A cabinet door of 1.5 mm sheet, about 5 kg in all, hangs by one edge from two hinges 560 mm apart, and needs a stiffener behind each hinge; two are needed a year. From the door's centre line, each hinge has two M5 screws at x = 485 mm, 12.5 mm above and below the stiffener's middle. The sheet is flat over 990 mm between its folded edges, and the walls behind leave a recess 44 mm high and 8 mm deep. The door's weight pulls each hinge sideways with about 44 N, and people open it by hand.

Thin sheet would flex round two hinge screws, so the rib must take their load and spread it across the door. A 40 x 6 mm flat bar of 6063-T6 does this with only a saw cut and drilled holes. It leaves 2 mm free on each long side of the recess and 2 mm in depth.

The length is 988 mm, so the bar stays on the flat part of the sheet and clears both bends. It also stiffens the door across its full width.

Two 5.5 mm holes near one end match the hinge. Their screws then clamp leaf, sheet and bar together, and the nuts bear on 6 mm of metal. Six 4.2 mm rivet holes at 160 mm pitch join the bar to the sheet. They share the hinge's 44 N, about 7 N each.

CAD program (OpenSCAD, mm):

```openscad
// Door rib.

$fn = 96;

CELL = 20;
M5_CLEAR = 5.5;
RIVET_HOLE = 4.2;
RAIL_L = 1000;
RIB_W = 40;
RIB_T = 6;
RIB_L = 988;
RIB_RIVETS = 6;
RIB_PITCH = 160;
HINGE_PITCH = 25;
eps = 0.01;

HINGE_X = RAIL_L / 2 + CELL / 2 - HINGE_PITCH / 2; // the hinge's pin; the door's screws lie half a pitch inward from it

module hole(d) {
    translate([0, 0, -eps])
        cylinder(d = d, h = RIB_T + 2 * eps);
}

module rib() {
    difference() {
        translate([-RIB_L / 2, -RIB_W / 2, 0])
            cube([RIB_L, RIB_W, RIB_T]);

        for (s = [-1, 1])
            translate([HINGE_X - HINGE_PITCH / 2, s * HINGE_PITCH / 2, 0])
                hole(M5_CLEAR);

        for (k = [0 : RIB_RIVETS - 1])
            translate([(k - (RIB_RIVETS - 1) / 2) * RIB_PITCH, 0, 0])
                hole(RIVET_HOLE);
    }
}

rib();
```
